Inside a robot's forearm, a tubular shaft drives the wrist's bend while a second shaft, Ø12, turns within it. Positions run from the motor end, z = 0.

- Torque 18 N·m, reversing, at up to 2,500 rpm.
- A driven gear with a 25 mm bore sits at z = 3 to 19.7.
- Ball bearings of 25 mm bore sit at 21 to 33 and 713 to 730; a 25 mm lip seal runs at 147 to 154.
- At 747 to 767 the shaft plugs into a socket with twelve 90° ridges, bore 21 mm, 22.9 mm across the grooves between them. It must slide there.
- The shaft is pushed in from the motor end, through both bearings and the seal.
- The inner shaft runs in Ø16 needle cups, 10 mm long, with 3 mm seal rings, at both ends. Two Ø15 × 12 bushes steady it 149 mm from each end.
- Grease at the motor end; 2,000 a year.

Gear, seal and bearings all want a smooth 25 mm surface, as far along as z = 730, so I cut the part from hardened, ground hollow shafting. The hard skin serves the seal, and the soft core can be reamed.

The 14 mm bore leaves 1 mm round the inner shaft. Each end opens to 16 mm for cup and seal ring, then to 15.5 mm as a way in for the bush, which seats in 15 mm.

Twelve milled teeth, 22.5 mm over their tips, pass the seal's lip without touching it. Behind them a 20.5 mm neck lets the cutter run out, and a 20° ramp opens the lip. At the spline's root, 20.7 mm outside and 16 mm inside, 18 N·m gives about 16 MPa.

The gear is keyed between two circlips. Their grooves are 23.9 mm in diameter, as a DIN 471 ring for a 25 mm shaft needs: at 24.1 mm they would be 0.45 mm deep instead of 0.55 mm, too shallow for the ring. The key is only 5 mm wide and sunk 3 mm. The 4 mm seat of a usual key would leave 0.5 mm of wall; here 1.5 mm remains, at 18,000 / (2 × 330 × 1.5) = 18 MPa.

CAD program (CadQuery, mm):

```python
"""J5 shaft, which bends the wrist. Its motor end, the brief's z = 0, lies at z = 91 here."""

import math
import cadquery as cq

KEYS = {25: (5, 5, 14, 3)}  # DIN 6885, by shaft: width, height, length, depth; the hollow 25 takes a small key
CIRCLIPS = {25: (23.9, 1.2)}  # DIN 471, by shaft: groove, thickness
NEEDLE_CUP = (12, 16, 10)  # HK1210
SEAL_RING = (12, 16, 3)  # type G, as goes with needle cups
STEADY_BUSH = (12, 15, 12)  # ISO 2795
TIGHT = 0.02  # on pressed bearing rings, bushes and hubs
LEAD_IN, RAMP = 0.5, 20  # at 45 degrees on every edge; degrees, where a seal passes
END_FLOAT = 0.1  # both long shafts are located in the elbow, and slide in the wrist's splines as the forearm warms: 0.3 for 35 K
J4_BEARING = 112
J5_GEAR_BACK = 91
J5_HUB = (J5_GEAR_BACK + 3, J4_BEARING - END_FLOAT - CIRCLIPS[25][1])
J5_SPLINE = (12, 22.5, 20.7)  # teeth, tips, root; a serration with gaps of 90 degrees
J5_TEETH = (838, 858)
SPLINE_NECK = 8
J5_SHAFT_END = J5_TEETH[1]
J5_SHAFT_BORE = 14
J5_NECK = (20.5, J5_TEETH[0] - SPLINE_NECK, J5_TEETH[0])
CUP_SEAT, BUSH_SEAT = 1 + NEEDLE_CUP[2] + SEAL_RING[2], 162  # the seats' depths, from each end
J5_SHAFT_KEYS, J5_SHAFT_CLIPS = [round(sum(J5_HUB) / 2)], (J5_HUB[0] - CIRCLIPS[25][1], J5_HUB[1])

d = 25
teeth, tips, root = J5_SPLINE
ramp = round((d - J5_NECK[0]) / 2 / math.tan(math.radians(RAMP)), 1)

# The outer line, as (diameter, height)
outer = [
    (d - 2 * LEAD_IN, J5_GEAR_BACK),
    (d, J5_GEAR_BACK + LEAD_IN),
    (d, J5_NECK[1] - ramp),  # only its ramp and plain shank touch the lip seal
    (J5_NECK[0], J5_NECK[1]),
    (J5_NECK[0], J5_NECK[2]),
    (tips - 2 * LEAD_IN, J5_TEETH[0]),
    (tips, J5_TEETH[0] + LEAD_IN),
    (tips, J5_TEETH[1] - LEAD_IN),
    (tips - 2 * LEAD_IN, J5_TEETH[1]),
]

# The bore, as (diameter, depth) from either end
cup = 16 - TIGHT
way = STEADY_BUSH[1] + 0.5  # way to the bush
way_depth = BUSH_SEAT - STEADY_BUSH[2] - 2
pilot = STEADY_BUSH[1] - 0.5  # the drill that goes before the reamer
bore = [
    (cup + 2 * LEAD_IN, 0),
    (cup, LEAD_IN),
    (cup, CUP_SEAT),
    (way, CUP_SEAT),
    (way, way_depth),
    (STEADY_BUSH[1], way_depth),
    (STEADY_BUSH[1], BUSH_SEAT),
    (pilot, BUSH_SEAT),
    (pilot, BUSH_SEAT + 1),
    (J5_SHAFT_BORE, BUSH_SEAT + 1),
]
inner = [(b, J5_SHAFT_END - depth) for b, depth in bore]
inner += [(b, J5_GEAR_BACK + depth) for b, depth in reversed(bore)]

turned = (
    cq.Workplane("XZ")
    .polyline([(b / 2, z) for b, z in outer + inner])
    .close()
    .revolve(360, (0, 0, 0), (0, 1, 0))
)

# Gaps of the spline
gap = (
    cq.Workplane("XY", origin=(0, 0, J5_TEETH[0]))
    .polyline([(root / 2, 0), (root / 2 + 1.5, -1.5), (root / 2 + 1.5, 1.5)])
    .close()
    .extrude(J5_TEETH[1] - J5_TEETH[0])
)
for k in range(teeth):
    turned = turned.cut(gap.rotate((0, 0, 0), (0, 0, 1), k * 360 / teeth))

# Keyways
width, height, length, depth = KEYS[d]
for at in J5_SHAFT_KEYS:
    floor = cq.Plane(origin=(d / 2 - depth, 0, at), xDir=(0, 0, 1), normal=(1, 0, 0))
    turned = turned.cut(cq.Workplane(floor).slot2D(length, width).extrude(height))

# Circlip grooves
groove, thickness = CIRCLIPS[d]
for at in J5_SHAFT_CLIPS:
    turned = turned.cut(
        cq.Workplane("XY", origin=(0, 0, at - 0.05))
        .circle((d + 1) / 2)
        .circle(groove / 2)
        .extrude(thickness + 0.1)
    )

result = turned
```
